Top half of the body of a four-rotor outdoor toy; 100,000 a year. Datum: body centre on the joint plane, z up, nose to +y. Four arms lie at 45° to the nose.

- Lower half's edge: 34.4 mm out at the waist; arm half-width 13.8 at 50 mm, 8.1 at 92, 12 at 113; tip at 125.1. Its lip stands 0.9 mm high, 0.5 inside the edge.
- Screws, 1.4 x 5, rise at 50 and 86.5 mm along each arm through 1 mm seats with tops at z 6.2 and 2.3, inside cups 3.4 and 3.6 mm wide.
- Motor, 7 mm across, at 103.1 mm, top at z 14.2. It gives off about 1 W and must not creep upward.
- Bearing tube, 6 mm across, at 113.1 mm, to z 13.
- Guard: 3.2 mm post at 121.1 mm, to z 7.4; 1.6 mm pegs at 119.4, ±4.4.
- Blades sweep above z 20; their hubs, 6 mm across and in line with the bearing tubes, reach down to z 15.5. Electronics reach z 13.4 at the centre.
- Circuit board: top at z 2. Its tongue carries the switch at (-6, -30) and needs backing from above at (-6, -27).
- Colour changes each season.

A thin lid that must come in any colour suits injection-moulded ABS with 0.9 mm walls. Everything is drawn along z, so the tool needs no slides: the gills in the flanks and the tower slots widen upward by 2.5° a side.

The deck falls from z 15.4 near the centre to 7.4 at the pods, with a dome to 18.3 over the electronics. Its small flat takes the sprue.

Over each motor stands a tower, 13 mm across and reaching z 16.5, which stays under the blades. Seven slots let air to the motor, and a rib 0.3 mm above the can stops it creeping out. A 9 mm shroud beside it hides the bearing tube.

At the joint a 0.5 mm rebate takes the lip and leaves 0.4 mm of wall outside it. Eight 3.2 mm bosses stand in the cups, which centre the shell. Their holes are 4.7 mm deep for the 4 mm of screw that enters.

CAD program (CadQuery, mm):

```python
"""Upper shell."""

import math
import cadquery as cq

SPACING = 160  # from rotor to rotor
ROTOR_R = SPACING / math.sqrt(2)
WALL = 0.9
DRAFT = 1
SLIGHT_DRAFT = 0.7  # on bosses, ribs and tubes
WINDOW_DRAFT = 2.5  # where steel shuts on steel
PLAY = 0.1  # a side, between mouldings
LEAD_IN = 0.3
ROTORS = {  # the arm's bearing, the propeller's angle at rest, +1 for anticlockwise from above
    "front left": (135, -42, -1),
    "front right": (45, -12, 1),
    "rear right": (-45, -11, -1),
    "rear left": (-135, 82, 1),
}
SCREW_L = 5
PILOT_D = 1.1
BOSS_D = 3.2
GRIP = 1  # plastic under a head: it leaves two diameters of full thread in the boss
PILOT_L = SCREW_L - GRIP + 0.7
PEG_D = 1.6
RIM = [(24.3, 24.3), (30, 19.7), (38, 16.3), (50, 13.8), (65, 11.7), (80, 9.6), (92, 8.1), (99, 8.5), (106, 10.7), (113, 12), (121.6, 8.5), (125.1, 0)]
DECK_EDGE = ((18.2, 18.2), (25, 12.8), (35, 9), (49, 7.4), (65, 6.1), (80, 4.9), (92, 4.2), (98.5, 5.7), (106, 8.2), (113, 9.6), (119.9, 6.8), (122.7, 0))
BELLY_EDGE = ((19.6, 19.6), (26, 14.5), (36, 10.5), (49, 8), (65, 6.8), (80, 5.9), (92, 5.4), (99, 6.6), (106, 9.4), (113, 11.1), (121, 7.9), (124.2, 0))
FLANK_TURN = 68  # how far the flank curves over before it meets deck or belly
DOME_TOP, DOME_FLAT, DOME_EDGE = 18.3, 3, 3  # the flat takes the sprue
DOME_SIDE = [(22.2, 16.8), (23.6, 15.4), (25.4, 14.7), (25.4, 14)]  # (radius, height) of brow, foot and skirt
POD_TOP, POD_BOTTOM, BELLY = 7.4, -6, -14
DECK = ((20, 15.4), (95, POD_TOP))  # (radius, height): the deck falls between these
KEEL = ((46, BELLY), (88, POD_BOTTOM))  # the belly rises between these
BLEND = 18
SPEAR = [(56, 0.8), (61, 4.8), (98, 2.4)]  # raised panel on each arm
SPEAR_RISE, SPEAR_BEVEL = 0.4, 15
GILL_R, GILL_OFFSET, GILL_PITCH, GILL_W, GILL_L, GILL_SLANT, GILL_FLOOR = 51.5, 12, 2.6, 0.9, 4.4, 18, 5
TOWER_D, TOWER_TOP, TOWER_ROOT, TOWER_EDGE, TOWER_TAPER = 13.2, 16.5, 3, 1.3, 2
TOWER_SLOTS, TOWER_SLOT_PITCH, TOWER_SLOT_W, TOWER_SLOT_R, TOWER_SLOT_FLOOR = 7, 45, 1.1, 4.4, 11
TOWER_BLEND_H, TOWER_BLEND_W = 2.4, 0.8  # where the tower meets the pod
SHROUD_D, SHROUD_NECK, SHROUD_TOP = 9, 5.4, 13.4  # round the rotor's bearings, joined to the tower
LIP_T, LIP_H = 0.4, 0.9  # the lower shell's lip stands in a rebate of the upper one
KEEPER_AT, KEEPER_W, KEEPER_GAP = RIM[2], 1.5, 0.3  # ribs that back the lip beside the waist
SHELL_SCREWS = (50, 86.5)  # along each arm
BOSS_H = 6
POST_PLAY = 0.25
RIB = 0.9
MOTOR_STOP_L, MOTOR_STOP_GAP = 3, 0.3
MODULE = 0.3
PINION_TEETH = 9
GEAR_TEETH = 58
CENTRES = MODULE * (PINION_TEETH + GEAR_TEETH) / 2
MOTOR_L = 20
MOTOR_Z = -5.8
TUBE_D = 6
FAN_T = 2.2
GUARD_SCREW_AT = 8
GUARD_PEG_AT = (6.3, 4.4)
BOARD_T = 1
BOARD_Z = 1
TONGUE_STAY_Y = -27
SWITCH_AT = (-6, -30)
FAR = 140  # past the tips of the arms


def level(z, x=0):
    return cq.Workplane("XY", origin=(x, 0, z))


def each_arm(part):
    """The part, repeated on every arm."""
    turned = [part.rotate((0, 0, 0), (0, 0, 1), bearing).val() for bearing, _, _ in ROTORS.values()]
    return cq.Workplane(obj=cq.Compound.makeCompound(turned))


def height_at(crown, radius):
    """The height of deck or belly at a distance from the centre."""
    radius = min(max(radius, crown[0][0]), crown[-1][0])
    return next(p + (q - p) * (radius - a) / (b - a) for (a, p), (b, q) in zip(crown, crown[1:]) if radius <= b)


def flank_line(edge, crown, turn, inset):
    """A line from the waist to the tip of an arm, part of the way up the flank; inset moves it into the wall."""
    t, end = math.radians(turn), math.radians(FLANK_TURN)
    lean = lambda a: math.radians(3) * a + 1 - math.cos(a)
    half = []
    for rim, top in zip(map(cq.Vector, RIM), map(cq.Vector, edge)):
        way, run, rise = (top - rim).normalized(), (top - rim).Length / lean(end), height_at(crown, top.Length) / math.sin(end)
        inward = way * (abs(rise) * math.cos(t)) - cq.Vector(0, 0, math.copysign(run, rise) * (math.radians(3) + math.sin(t)))
        half.append(rim + way * (run * lean(t)) + cq.Vector(0, 0, rise * math.sin(t)) + inward.normalized() * inset)
    run = [0.0]
    for a, b in zip(RIM, RIM[1:]):
        run.append(run[-1] + math.dist(a, b))
    ways = [
        cq.Vector(1, -1, 0).normalized() * ((half[1] - half[0]).Length / run[1]),
        cq.Vector(0, -1, 0) * ((half[-1] - half[-2]).Length / (run[-1] - run[-2])),
    ]
    return cq.Wire.assembleEdges([cq.Edge.makeSpline(half, tangents=ways, parameters=run, scale=False)])


def disc(crown, inset):
    """Deck or belly: its profile, turned about the centre."""
    profile = [(r, z - inset * math.copysign(1, z)) for r, z in [(0, crown[0][1]), *crown, (FAR, crown[-1][1])]]
    sketch = (
        cq.Sketch()
        .face(cq.Wire.makePolygon([cq.Vector(*p) for p in [*profile, (FAR, 0), (0, 0)]], close=True))
        .vertices(cq.selectors.BoxSelector((1, -FAR, -1), (FAR - 1, FAR, 1)))
        .fillet(BLEND)
    )
    return cq.Workplane("XZ").placeSketch(sketch).revolve(360, (0, 0), (0, 1)).rotate((0, 0, 0), (0, 0, 1), 12)


def skin(edge, crown, inset):
    """The X-shaped body on one side of the seam: the disc, trimmed to the flank."""
    lines = [flank_line(edge, crown, turn, inset) for turn in (-14, 4, 22, 40, 58, 76)]
    side = cq.Solid.makeLoft(lines).Faces()[0]
    flank = cq.Shell.makeShell(
        [face.rotate(cq.Vector(0, 0, 0), cq.Vector(0, 0, 1), bearing) for bearing in (45, 135, 225, 315) for face in (side, side.mirror("XZ"))]
    )
    pieces = disc(crown, inset).val().split(flank).Solids()
    return cq.Workplane(obj=min(pieces, key=lambda solid: solid.Volume()))


def seam_face(inset):
    """The body's outline at the seam, so far inside the rim."""
    return skin(BELLY_EDGE, KEEL, inset).faces(">Z").val()


def dome(inset):
    top, side = DOME_TOP - inset, [(r - inset / 2, z - inset) for r, z in DOME_SIDE]
    arc = cq.Edge.makeTangentArc(cq.Vector(DOME_FLAT, top), cq.Vector(1, -0.02), cq.Vector(*side[0]))
    rest = cq.Wire.makePolygon([cq.Vector(*p) for p in [*side, (0, side[-1][1]), (0, top), (DOME_FLAT, top)]])
    profile = (
        cq.Sketch()
        .face(cq.Wire.assembleEdges([arc, *rest.Edges()]))
        .vertices(cq.selectors.BoxSelector((side[0][0] - 0.1, 0, -1), (side[1][0] + 0.1, FAR, 1)))
        .fillet(DOME_EDGE)
    )
    return cq.Workplane("XZ").placeSketch(profile).revolve(360, (0, 0), (0, 1))


def post(x, y, d, start, end, draft=SLIGHT_DRAFT):
    """A boss or core pin that is d across at its end and grows toward its start."""
    length = abs(end - start)
    return cq.Solid.makeCone(
        d / 2 + length * math.tan(math.radians(draft)), d / 2, length, cq.Vector(x, y, start), cq.Vector(0, 0, end - start)
    )


def pilot(x, y, mouth, floor):
    """The cored hole that a screw forms its thread in."""
    return post(x, y, PILOT_D - PLAY, mouth, floor)


def tower(inset):
    """The cap over the motor, and the shroud round the bearings beside it."""
    r, neck = SHROUD_D / 2 - inset, SHROUD_NECK / 2 - inset
    joint = -math.sqrt(r**2 - neck**2)
    shroud = (
        level(TOWER_ROOT, ROTOR_R)
        .moveTo(-CENTRES, -neck)
        .lineTo(joint, -neck)
        .threePointArc((r, 0), (joint, neck))
        .lineTo(-CENTRES, neck)
        .close()
        .extrude(SHROUD_TOP - TOWER_ROOT - inset, taper=DRAFT)
    )
    return (
        level(TOWER_ROOT, ROTOR_R - CENTRES)
        .circle(TOWER_D / 2 - inset)
        .extrude(TOWER_TOP - TOWER_ROOT - inset, taper=TOWER_TAPER)
        .faces(">Z")
        .edges()
        .fillet(TOWER_EDGE - inset)
        .union(shroud)
    )


def tower_blend():
    top, foot = POD_TOP + TOWER_BLEND_H, POD_TOP - WALL / 2
    r = TOWER_D / 2 - (POD_TOP - TOWER_ROOT) * math.tan(math.radians(TOWER_TAPER))
    start, end = (r - 2 * PLAY, top), (r + TOWER_BLEND_W + LEAD_IN, foot)
    arc = cq.Edge.makeTangentArc(cq.Vector(*start), cq.Vector(0.15, -1), cq.Vector(*end))
    rest = cq.Wire.makePolygon([cq.Vector(*p) for p in [end, (0, foot), (0, top), start]])
    profile = cq.Sketch().face(cq.Wire.assembleEdges([arc, *rest.Edges()]))
    return cq.Workplane("XZ", origin=(ROTOR_R - CENTRES, 0, 0)).placeSketch(profile).revolve(360, (0, 0), (0, 1))


def spear():
    slope = (DECK[1][1] - DECK[0][1]) / (DECK[1][0] - DECK[0][0])
    top = cq.Plane(origin=(0, 0, DECK[0][1] - slope * DECK[0][0] + SPEAR_RISE), xDir=(1, 0, slope), normal=(-slope, 0, 1))
    return (
        cq.Workplane(top)
        .workplane(offset=-2 * WALL)
        .polyline([(x, -y) for x, y in SPEAR] + SPEAR[::-1])
        .close()
        .offset2D(2 * WALL * math.tan(math.radians(SPEAR_BEVEL)), "intersection")
        .extrude(2 * WALL, taper=SPEAR_BEVEL)
    )


def upper_openings():
    """Gills, tower slots, and the holes for the bearing tube, the guard's pegs and the guard's post, of one arm."""
    cuts = (
        level(TOWER_SLOT_FLOOR, ROTOR_R - CENTRES)
        .polarArray(TOWER_SLOT_R + TOWER_SLOT_W, TOWER_SLOT_PITCH, TOWER_SLOT_PITCH, TOWER_SLOTS, fill=False)
        .slot2D(2 * TOWER_SLOT_W + WALL, TOWER_SLOT_W)
        .extrude(DOME_TOP - TOWER_SLOT_FLOOR, taper=-WINDOW_DRAFT)
    )
    for side in (1, -1):
        gills = (
            level(GILL_FLOOR)
            .pushPoints([(GILL_R + i * GILL_PITCH, side * GILL_OFFSET) for i in (-1, 0, 1)])
            .slot2D(GILL_L, GILL_W, side * (90 + GILL_SLANT))
            .extrude(DECK[0][1] - GILL_FLOOR, taper=-WINDOW_DRAFT)
        )
        peg = post(ROTOR_R + GUARD_PEG_AT[0], side * GUARD_PEG_AT[1], PEG_D + 2 * PLAY, POD_TOP + 1, POD_TOP - WALL - PLAY, 3)
        cuts = cuts.union(gills).union(peg)
    return cuts.union(post(ROTOR_R, 0, TUBE_D + PLAY, SHROUD_TOP + PLAY, SHROUD_TOP - WALL - PLAY, 3)).union(
        post(ROTOR_R + GUARD_SCREW_AT, 0, BOSS_D + 2 * POST_PLAY, POD_TOP + 1, POD_TOP - FAN_T, 3)
    )


def upper_outside():
    return (
        skin(DECK_EDGE, DECK, 0)
        .union(dome(0))
        .union(each_arm(spear().union(tower(0)).union(tower_blend())))
        .cut(each_arm(upper_openings()))
    )


def boss_end(r):
    """The height at which a boss of the upper shell stands on its screw's seat."""
    return height_at(DECK, r) - BOSS_H


def upper_fittings():
    """The bosses of one arm, its two keepers behind the lip, and the rib in its tower that keeps the motor down."""
    along, rim = KEEPER_AT
    back, step = rim - WALL - KEEPER_GAP, LIP_H + PLAY
    fittings = (
        cq.Workplane("YZ", origin=(along, 0, 0))
        .polyline([(back - KEEPER_W, 0), (back - LEAD_IN, 0), (back, step), (rim, step), (rim, DECK[0][1]), (back - KEEPER_W - LEAD_IN, DECK[0][1])])
        .close()
        .extrude(RIB / 2, both=True)
        .mirror("XZ", union=True)
    )
    for r in SHELL_SCREWS:
        fittings = fittings.union(post(r, 0, BOSS_D, height_at(DECK, r) - WALL / 2, boss_end(r)))
        fittings = fittings.cut(pilot(r, 0, boss_end(r), boss_end(r) + PILOT_L))
    motor_stop = (
        level(MOTOR_Z + MOTOR_L + MOTOR_STOP_GAP, ROTOR_R - CENTRES + TOWER_D / 2 - WALL - MOTOR_STOP_L / 2)
        .rect(MOTOR_STOP_L, RIB)
        .extrude(TOWER_TOP - MOTOR_Z - MOTOR_L, taper=-DRAFT)
    )
    return fittings.union(motor_stop)


def upper_room():
    rebate = cq.Solid.extrudeLinear(seam_face(LIP_T), cq.Vector(0, 0, LIP_H + PLAY))
    under_blend = post(ROTOR_R - CENTRES, 0, TOWER_D - 2 * WALL - 2 * LEAD_IN, POD_TOP - WALL - PLAY, POD_TOP + TOWER_BLEND_H - WALL, 20)  # an even wall under the blend
    return (
        skin(DECK_EDGE, DECK, WALL)
        .union(rebate)
        .union(dome(WALL))
        .union(each_arm(tower(WALL).union(under_blend)))
        .cut(each_arm(upper_fittings()))
        .cut(post(SWITCH_AT[0], TONGUE_STAY_Y, PEG_D, DOME_TOP, BOARD_Z + BOARD_T + PLAY))  # backs the board at the switch
    )


result = upper_outside().cut(upper_room())
```
